Two upright side plates at the nose of a tracked slope mower stand with their inner faces 582 mm apart, and this member ties them together. Taking the middle of its top front edge as datum, a battery cradle 366 mm long and 110 mm deep lies centred on top with its front flush, and puts 9 kg at 55 mm behind the datum, with shocks of 5 g; against each side plate, the end of a rail 25 mm wide and 50 mm high butts on the member's rear face, level with its top. It lives in wet grass and goes through washing and a paint oven as part of the frame; 400 are needed a year.

The batteries sit behind the member, so it is twisted as well as bent, and a closed section suits both. I take 50 × 25 × 2 mm rectangular tube in S235, standing on edge: its height matches the rails, so the side walls of their ends land on the 44 mm flat of its face. Their top and bottom walls meet its 3 mm corner radii, and the weld there must fill a gap that opens to 3 mm.

A 5 g shock is 441 N. At mid-span that bends the tube by 441 × 582 / 4 = 64 N m, or about 19 MPa on a section modulus of 3,400 mm³. The load acts 42.5 mm behind the tube's middle; half the torque goes to each end and gives about 2 MPa of shear.

The tube is sawn square to 582 mm. Once its ends are closed by the side plates, air and wash water need a way out, so one 4 mm hole goes through the bottom wall at mid-length. There is no other machining.

The part in CadQuery (millimetres):

```python
"""Front cross member."""

import cadquery as cq

BODY_X, PLATE_T = 294, 3
INNER_X = BODY_X - PLATE_T
TUBE_W, TUBE_H, TUBE_WALL, TUBE_R = 25, 50, 2, 3
VENT_D = 4


def frame_tube(length):
    """Rectangular tube along y, about its middle."""
    bore = (
        cq.Workplane("XY")
        .box(TUBE_W - 2 * TUBE_WALL, length, TUBE_H - 2 * TUBE_WALL)
        .edges("|Y")
        .fillet(TUBE_R - TUBE_WALL)
    )
    return cq.Workplane("XY").box(TUBE_W, length, TUBE_H).edges("|Y").fillet(TUBE_R).cut(bore)


length = 2 * INNER_X

vent = (
    cq.Workplane("XY", origin=(0, 0, -TUBE_H / 2))
    .circle(VENT_D / 2)
    .extrude(2 * TUBE_WALL, both=True)
)

member = frame_tube(length).cut(vent)  # vent and drain

result = member
```
